In the matching box of a 13.56 MHz plasma supply, one terminal of a variable capacitor has to be earthed to the box's base.

Datum: an M4 thread in the base's upper face; x towards the capacitor, z up.

- The terminal is a bar 12 mm wide with its top at z = 32. Its M4 thread is at x = 20.25, in line with the datum.
- The base ends at x = −11, where a cover closes the box.
- Current: up to 200 pF at 224 V, so 2π × 13.56 MHz × 200 pF × 224 V = 3.8 A.
- Low inductance matters more than resistance.
- The capacitor stands on ceramic and must not be strained by small errors in height.
- Air-cooled box, indoors. 24 needed a year.

At 13.56 MHz the current runs in a skin about 0.02 mm deep, so width and a short path count, not thickness. I choose a 20 mm wide strap of 1 mm copper.

It is laser cut and folded twice into a Z. The foot lies on the base, the leg rises 32 mm, and the upper tab lies on the bar. The leg stands 4 mm from the bar's side, close enough for a short path of about 50 mm and far enough for the bend. The foot stops 5 mm short of the cover.

Two 4.5 mm holes take the M4 screws. Soft copper this thin gives way when the screws are tightened, and so spares the ceramic. A thicker strap would only be stiffer, as the current wouldn't use it.

CAD program (build123d, mm):

```python
"""RF earth strap. The origin is the middle of the base's upper face; the datum thread is at x = -116."""

from collections import namedtuple
from functools import cache
from build123d import *

UP = (0, 0, 1)
CAP = "ISO4762"
BUTTON = "ISO7380"
SUNK = "ISO10642"
PAN = "ISO7045"
HEADS = {CAP: {3: (5.5, 3), 4: (7, 4), 5: (8.5, 5), 6: (10, 6), 8: (13, 8)},
         BUTTON: {2.5: (4.7, 1.4), 3: (5.7, 1.65), 4: (7.6, 2.2), 5: (9.5, 2.75), 6: (10.5, 3.3)},
         SUNK: {3: (6.72, 1.86), 4: (8.96, 2.48), 5: (11.2, 3.1), 6: (13.44, 3.72)},
         PAN: {6: (12, 4.6)}}
CLEARANCE = {2.5: 2.9, 3: 3.4, 4: 4.5, 5: 5.5, 6: 6.6, 8: 9}
STRAP_T = 1
MATCH_W = 254
COIL_PITCH = 7
COIL_TURNS = 8.5
CAPACITOR_BAR = 33
CAPACITOR_BAR_TOP = 32
CUT = Mode.SUBTRACT
Screws = namedtuple("Screws", "head d length places")


def facing(point, way=UP):
    return Plane(origin=point, z_dir=way).location


def spots(points, z, way=UP):
    return [facing((x, y, z), way) for x, y in points]


def prism(corners, start, end, mode=Mode.ADD, plane=Plane.XY):
    """An extruded outline; a third number rounds that corner."""
    with BuildSketch(plane.offset(start)) as outline:
        Polygon(*[c[:2] for c in corners], align=None)
        for u, v, r in [c for c in corners if len(c) == 3]:
            fillet(outline.vertices().sort_by_distance((u, v, 0))[0], r)
    extrude(outline.sketch, end - start, dir=plane.z_dir, mode=mode)


def boss(d, z0, z1, at=((0, 0),), mode=Mode.ADD):
    """Round bosses from z0 to z1, at points of the XY plane or along the z of places."""
    with Locations(*[(p if isinstance(p, Location) else Pos(*p)) * Pos(0, 0, (z0 + z1) / 2) for p in at]):
        Cylinder(d / 2, z1 - z0, mode=mode)


def bore(d, z0, z1, at=((0, 0),)):
    boss(d, z0, z1, at, CUT)


def folded(line, t, start, end, plane=Plane.XY, r=None):
    """Folded sheet: line is one face, the metal lies to its left, r is the inside bend radius."""
    r = r or t
    ways = [(Vector(b) - Vector(a)).normalized() for a, b in zip(line, line[1:])]
    near, far = [], []
    for corner, a, b in zip(line, ways[:1] + ways, ways + ways[-1:]):
        across = Vector(corner) + Vector(-a.Y - b.Y, a.X + b.X) * (t / (1 + a.dot(b)))
        radii = () if a is b else (r + t, r) if a.cross(b).Z > 0 else (r, r + t)
        near.append((*corner, *radii[:1]))
        far.append((across.X, across.Y, *radii[1:]))
    prism(near + far[::-1], start, end, plane=plane)


def clear(screws, counterbore=0):
    """Clearance holes for the screws, countersunk or counterbored."""
    across, high = HEADS[screws.head][screws.d]
    bore(CLEARANCE[screws.d], -screws.length, 0, screws.places)
    if screws.head == SUNK:
        with Locations(*screws.places):
            Cone(screws.d / 2, across / 2, high, align=(Align.CENTER, Align.CENTER, Align.MAX), mode=CUT)
    if counterbore:
        bore(across + 1, 0, counterbore, screws.places)


CAPACITOR_X = COIL_PITCH * COIL_TURNS / 2 + CAPACITOR_BAR
LINK_X, EARTH_X, STRAP_FOOT_X = CAPACITOR_BAR - CAPACITOR_X, -CAPACITOR_BAR - CAPACITOR_X, 11 - MATCH_W / 2
RF_LINK_SCREWS = Screws(CAP, 4, 8, [*spots([(LINK_X, 0), (EARTH_X, 0)], CAPACITOR_BAR_TOP + STRAP_T), facing((STRAP_FOOT_X, 0, STRAP_T))])


@cache
def make_rf_earth_strap():
    leg = EARTH_X - 10
    with BuildPart() as strap:
        folded([(STRAP_FOOT_X - 6, 0), (leg, 0), (leg, CAPACITOR_BAR_TOP), (EARTH_X + 4.5, CAPACITOR_BAR_TOP)], STRAP_T, -10, 10, Plane.XZ)
        clear(RF_LINK_SCREWS)
    return strap.part


result = make_rf_earth_strap()
```
